A small drawer in a robot cart's column tilts out to hand over a wristband. This part encloses it and carries its pivot and servo. Datum: the pivot axis; x across, y up, z to the front.

- The drawer is 69 mm wide. It sweeps a radius of 66.5 above the pivot, 54 below it, and reaches 13 behind it.
- Left side: a fixed 3 mm pin, 12 long, on the axis.
- Right side: a micro servo, its ears seated at x 44.3, with 2 mm screws at y -19.2 and 8.6. Its 11.6 mm collar and its horn reach in to the drawer. With the drawer open, the horn points to the front, and its tip lies 17.5 mm from the axis.
- The front panel's back lies at z 40.8. Its four screw bosses end at z 35.8, at x ±43.5, y -47 and 62.
- Room: x ±65, and 19 behind the pivot.
- Servo torque 0.18 N m. Dry, indoors. 100 a year.

Pivot seat, servo posts, lugs and box have to hold one axis, so I make them in one piece. At 100 a year a mould would not pay, and powder-printed PA12 needs no draft or supports.

The box has 2 mm walls and is open to the front. Inside it is 70 mm wide, runs from y -58 to 72, and ends 15 mm behind the pivot. That leaves 4 mm below the drawer's sweep, 5.5 mm above it and 2 mm behind it.

On the left, a boss thickens the wall to 6 mm around a 3.3 mm seat, so the pin can be glued in straight. On the right, two posts 7.3 mm high carry the servo's ears, with 1.6 mm pilot holes for its screws. The wall between them is cut to the outline of horn and collar, so that the servo goes in with its horn fitted.

Four lugs, 3 mm thick, meet the panel's bosses and are screwed on from behind.

CAD program (FreeCAD, mm):

```python
"""Drawer housing. The black box behind the front panel, about the drawer's pivot."""

import FreeCAD as App
import Part
from FreeCAD import Vector

SIDES = (-1, 1)
CLEAR = {3: 3.4, 4: 4.5, 5: 5.5, 6: 6.6, 8: 9}  # clearance holes
INSERT_T = 2.2
DRAWER_W = 70
PIVOT_DEPTH = 43
PRINT_T = 2  # wall of printed nylon
HOUSING_Y, HOUSING_DEPTH = (-58, 72), 60
HOUSING_SCREWS = [(side * 43.5, y) for side in SIDES for y in (-47, 62)]
HOUSING_BOSS, HOUSING_LUG = 5, 3
SERVO_X, SERVO_EARS, SERVO_EAR_T = 46.8, (-19.2, 8.6), 2.5  # 13 g micro servo: outer face of its ears, their holes and their thickness
HORN_L = 15
HORN_W = 5
HORN_HUB = 7.2
PIN_SEAT = 3.3


def across(x):
    """A sketch plane of the drawer at x: its x points to the back, its y up."""
    return App.Placement(Vector(x, 0, 0), App.Rotation(Vector(0, 1, 0), 90))


def slot(center, end, width, height):
    """An upright slot about center, with one of its arcs centred on end."""
    other = center * 2 - end
    along = (end - center).normalize() * (width / 2)
    side = Vector(-along.y, along.x, 0)
    outline = Part.Wire([
        Part.LineSegment(end + side, other + side).toShape(),
        Part.Arc(other + side, other - along, other - side).toShape(),
        Part.LineSegment(other - side, end - side).toShape(),
        Part.Arc(end - side, end + along, end + side).toShape(),
    ])
    return Part.Face(outline).extrude(Vector(0, 0, height))


def horn(height, grow=0.0):
    arm = slot(Vector(HORN_L / 2, 0, 0), Vector(0, 0, 0), HORN_W + 2 * grow, height)
    return arm.fuse(Part.makeCylinder(HORN_HUB / 2 + grow, height))


mouth, half, (low, high) = PIVOT_DEPTH - INSERT_T, DRAWER_W / 2 + PRINT_T, HOUSING_Y
depth = HOUSING_DEPTH - INSERT_T
ear_x = SERVO_X - SERVO_EAR_T

housing = Part.makeBox(2 * half, high - low + 2 * PRINT_T, depth,
                       Vector(-half, low - PRINT_T, mouth - depth))
added, removed = [], []

for x, y in HOUSING_SCREWS:
    lug = slot(Vector(x * 0.88, y, 0), Vector(x, y, 0), 9, HOUSING_LUG)
    added.append(lug.translated(Vector(0, 0, mouth - HOUSING_BOSS - HOUSING_LUG)))
    removed.append(Part.makeCylinder(CLEAR[3] / 2, 10, Vector(x, y, mouth - 10)))

for y in SERVO_EARS:
    added.append(Part.makeBox(ear_x - half, 4.4, 9, Vector(half, y - 4.4 / 2, -9 / 2)))
    removed.append(Part.makeCylinder(1.6 / 2, 8.3, Vector(ear_x, y, 0), Vector(-1, 0, 0)))

added.append(Part.makeCylinder(5, 4, Vector(-half, 0, 0), Vector(-1, 0, 0)))
removed.append(Part.makeCylinder(PIN_SEAT / 2, 12, Vector(-half - 6, 0, 0), Vector(1, 0, 0)))

# the servo's collar and horn pass the wall
passage = horn(PRINT_T, 0.6).rotated(Vector(0, 0, 0), Vector(0, 0, 1), 180)
passage = passage.fuse(slot(Vector(0, -1.8, 0), Vector(0, 0, 0), 12.4, PRINT_T))
removed.append(passage.transformed(across(half - PRINT_T).toMatrix()))

housing = housing.multiFuse(added).removeSplitter()
for tool in removed:
    housing = housing.cut(tool)
housing = housing.cut(Part.makeBox(DRAWER_W, high - low, depth - PRINT_T,
                                   Vector(-DRAWER_W / 2, low, mouth - depth + PRINT_T)))

result = housing.removeSplitter()
Part.show(result)
```
